The removable battery of a toy quadcopter slides in from the tail. Design the lower part of its case. Datum: thrust centre, x forward, z from the floor, in mm.

- Bay: floor z 19.9, guides y ±14.15, end wall x 15, deck z 31.7. Rails fill the lower corners, from y ±12.4 at the floor to ±14 at z 21.5.
- A lid 0.7 thick closes it at z 30.75.
- The bay's floor, 0.9 thick, has a window from x −51.5 to −43.5, 11 wide, for holding the pack, and one from x −41 to 12.5, up to 27.6 wide, for the thumb. It starts at x −54.9, so a nail can reach the tail end from below.
- Contents: cell with circuit, 43 × 25 × 7, its long edges rounded to 2 mm, under a foam pad 4.5 thick that the lid squeezes; charger board 15.9 × 21 × 0.8 with a micro-USB B socket facing aft; power socket at x 15, 8 wide, 5.5 deep, z 25.7 to the lid, with a flange 10 wide that sits behind the case's wall.
- Both sockets take plugging forces.
- It must refuse to enter upside down.
- Falls of 1 m; lightest possible.
- 100,000 a year, plus spares.

Children will pull this pack out many times, so the latch has to flex without tiring. That points to PP, and injection moulding forms latch, ledges and walls together. The walls are 0.7 mm to save mass.

The latch is a tongue in the floor, 1.5 mm thick, with a 1 mm barb. It must rise 0.95 mm to clear the bay's floor, 13.1 mm from its root. The strain is 1.5 × 1.5 × 0.95 / 13.1² = 1.2%, which PP takes repeatedly. A cross rib at the root stiffens it and also stops the cell. The barb has 0.5 mm of overtravel, so it can drop in.

The lower edges are bevelled at 45° to pass the bay's rails. Upside down, the square upper edges meet the rails.

A rib behind the power socket takes its plugging force, tied to the end wall by two webs. The charger board lies on ledges whose raised ends take the push of the USB plug. A small grip at the tail gives the nail a hold.

The part in FreeCAD (millimetres):

```python
"""Battery tray."""

import math
import FreeCAD as App
import Part
from FreeCAD import Vector

WALL = 0.9
PP_WALL = 0.7  # battery case
RIB, THIN_RIB = 1.1, 0.9
DRAFT = 1.0
FINE_DRAFT = 0.6  # ribs
SHUT_OFF = 3.5  # lean of the edges along which cavity and core shut on each other
SIDES = (1, -1)
BELLY_Z = 19
BOARD_T = 0.8
PACK_HALF, PACK_FRONT, PACK_Z, PACK_KEY = 14, 15, (BELLY_Z + WALL + 0.05, 30.75), 1.9  # the bevelled lower edges let it in one way up only
PACK_PLAN = [(-60.3, 0, 50), (-56.7, PACK_HALF, 1.5), (PACK_FRONT, PACK_HALF, 1.5)]
LATCH_X = (-52, -36.5)
LATCH_HALF = 4.5
LATCH_T = 1.5
BARB_X = (-51, -47.5)
BARB_H = 1
GRIP_X, GRIP_HALF = (-57.9, -56.9), 4
CHARGER_X, CHARGER_HALF, CHARGER_Z, LEDGE_Y = (-56.9, -41), 10.5, 26.2, 8.7
JACK_HALF, JACK_Z, JACK_DEPTH = 4, 25.7, 5.5


def slope(angle):
    return math.tan(math.radians(angle))


def outline(corners):
    """A convex outline through corners (x, y, radius), anticlockwise, to be drawn at any inset and height."""
    def wire(inset=0.0, z=0.0):
        points, runs = [Vector(c[0], c[1], z) for c in corners], []
        for k, corner in enumerate(points):
            a = (corner - points[k - 1]).normalize()
            b = (points[(k + 1) % len(points)] - corner).normalize()
            turn = math.atan2(a.cross(b).z, a.dot(b))
            inward = Vector(-a.y - b.y, a.x + b.x, 0).normalize()
            point = corner + inward * (inset / math.cos(turn / 2))
            if len(corners[k]) < 3:
                runs.append([point])
                continue
            radius = max(corners[k][2] - inset, 0.2)
            reach = radius * math.tan(turn / 2)
            runs.append([point - a * reach, point + inward * (radius / math.cos(turn / 2) - radius), point + b * reach])
        edges = []
        for run, following in zip(runs, runs[1:] + runs[:1]):
            if len(run) > 1:
                edges.append(Part.Arc(*run).toShape())
            edges.append(Part.LineSegment(run[-1], following[0]).toShape())
        return Part.Wire(edges)
    return wire


def plan(half):
    """The same, mirrored about the x axis."""
    return outline([(x, -y, *r) for x, y, *r in half] + [c for c in half[::-1] if c[1]])


def oblong(x0, x1, y0, y1):
    (x0, x1), (y0, y1) = sorted((x0, x1)), sorted((y0, y1))
    return outline([(x0, y0), (x1, y0), (x1, y1), (x0, y1)])


def pad(sketch, z0, z1, inset=0.0, draft=DRAFT, edge=0.0):
    """A drafted extrusion that is widest at z0, with its far edge chamfered."""
    lean, way = abs(z1 - z0) * slope(draft), math.copysign(1, z1 - z0)
    ends = [sketch(inset + lean, z1 - way * edge), sketch(inset + lean + edge, z1)] if edge else [sketch(inset + lean, z1)]
    return Part.makeLoft([sketch(inset, z0)] + ends, True, True)


def block(x0, x1, y0, y1, z0, z1, draft=0.0):
    return pad(oblong(x0, x1, y0, y1), z0, z1, draft=draft)


def across(side_view, y0, y1):
    """A side view (x, z) extruded across y."""
    points = [Vector(x, y0, z) for x, z in side_view]
    return Part.Face(Part.makePolygon(points + points[:1])).extrude(Vector(0, y1 - y0, 0))


def along(half_front_view, x0, x1):
    """Half a front view (y, z), mirrored and extruded along x."""
    points = [Vector(x0, y, z) for y, z in half_front_view] + [Vector(x0, -y, z) for y, z in half_front_view[::-1] if y]
    return Part.Face(Part.makePolygon(points + points[:1])).extrude(Vector(x1 - x0, 0, 0))


def jack_backing(way, floor, thickness):
    """A rib behind one half of the battery's connector, tied to the wall in front of it by two webs that the connector lies on."""
    back = PACK_FRONT + way * (JACK_DEPTH + 0.05)
    shapes = [block(back, back + way * thickness, -3.2, 3.2, floor - 0.3, JACK_Z + 1.8, FINE_DRAFT)]
    for s in SIDES:
        shapes.append(block(PACK_FRONT + way * 0.6, back + way * 0.5, s * 2, s * (2 + WALL + 0.1), floor - 0.3, JACK_Z, FINE_DRAFT))
    return shapes


def pack_notches():
    """Notches for the two sockets; they widen upward."""
    top = PACK_Z[1] + 1
    return [
        block(PACK_FRONT - 1.7, PACK_FRONT + 2, -JACK_HALF - 0.05, JACK_HALF + 0.05, JACK_Z, top, -SHUT_OFF),
        block(-62, -56.8, -4.25, 4.25, CHARGER_Z + BOARD_T - 0.2, top, -SHUT_OFF),  # micro-USB B
    ]


def pack_skin(inset):
    foot, top = PACK_Z[0] + inset, PACK_Z[1] + inset
    heel = PACK_HALF - PACK_KEY - 0.2 - 0.4 * inset
    skin = pad(plan(PACK_PLAN), top, foot, inset, edge=0.0 if inset else 0.4)
    return skin.common(along([(0, foot - 1), (heel - 1, foot - 1), (heel + 4, foot + 4), (heel + 4, top + 1), (0, top + 1)], -70, 30))


foot, top = PACK_Z
floor = foot + PP_WALL

ribs = []  # they centre the charger board
for s in SIDES:
    rib = block(CHARGER_X[1] - 6, CHARGER_X[1] - 6 + RIB, s * (CHARGER_HALF + 0.05), s * (PACK_HALF + 1), foot, CHARGER_Z + BOARD_T + 0.6, FINE_DRAFT)
    ribs.append(rib.common(pack_skin(PP_WALL / 2)))

tray = pack_skin(0).cut(pack_skin(PP_WALL))
tray = tray.multiFuse(ribs).removeSplitter()
for notch in pack_notches():
    tray = tray.cut(notch)

# the latch: a tongue in the floor with a barb
slot = block(LATCH_X[0] - 1, LATCH_X[1], -LATCH_HALF - 1, LATCH_HALF + 1, foot - 1, floor + 1)
slot = slot.cut(block(LATCH_X[0], LATCH_X[1] + 1, -LATCH_HALF, LATCH_HALF, foot - 2, floor + 2))
tray = tray.cut(slot)
details = [
    block(*LATCH_X, -LATCH_HALF, LATCH_HALF, foot, foot + LATCH_T),
    across([(BARB_X[0], foot), (BARB_X[0], foot - BARB_H), (BARB_X[0] + 1.4, foot - BARB_H), (BARB_X[1], foot)], -LATCH_HALF, LATCH_HALF),
    block(*GRIP_X, -GRIP_HALF, GRIP_HALF, foot + 0.3, BELLY_Z - 0.6),  # the grip to pull it by
    block(LATCH_X[1], LATCH_X[1] + THIN_RIB, -PACK_HALF + PACK_KEY, PACK_HALF - PACK_KEY, floor - 0.3, floor + 2.5, FINE_DRAFT),  # roots the latch and stops the cell
]
details += jack_backing(-1, floor, WALL + 0.1)
for s in SIDES:  # ledges for the charger board; their raised ends take the push of the USB plug
    for x0, x1 in ((CHARGER_X[0] + 3, CHARGER_X[0] + 6), (CHARGER_X[1] - 3, CHARGER_X[1] + 2.5)):
        details.append(block(x0, x1, s * LEDGE_Y, s * (LEDGE_Y + THIN_RIB + 0.1), floor - 0.3, CHARGER_Z + BOARD_T + 0.6, FINE_DRAFT))
tray = tray.multiFuse(details).removeSplitter()
for s in SIDES:
    tray = tray.cut(block(CHARGER_X[0], CHARGER_X[1] + 0.1, s * (LEDGE_Y - 1), s * (LEDGE_Y + 2), top, CHARGER_Z))

result = tray.removeSplitter()
Part.show(result)
```
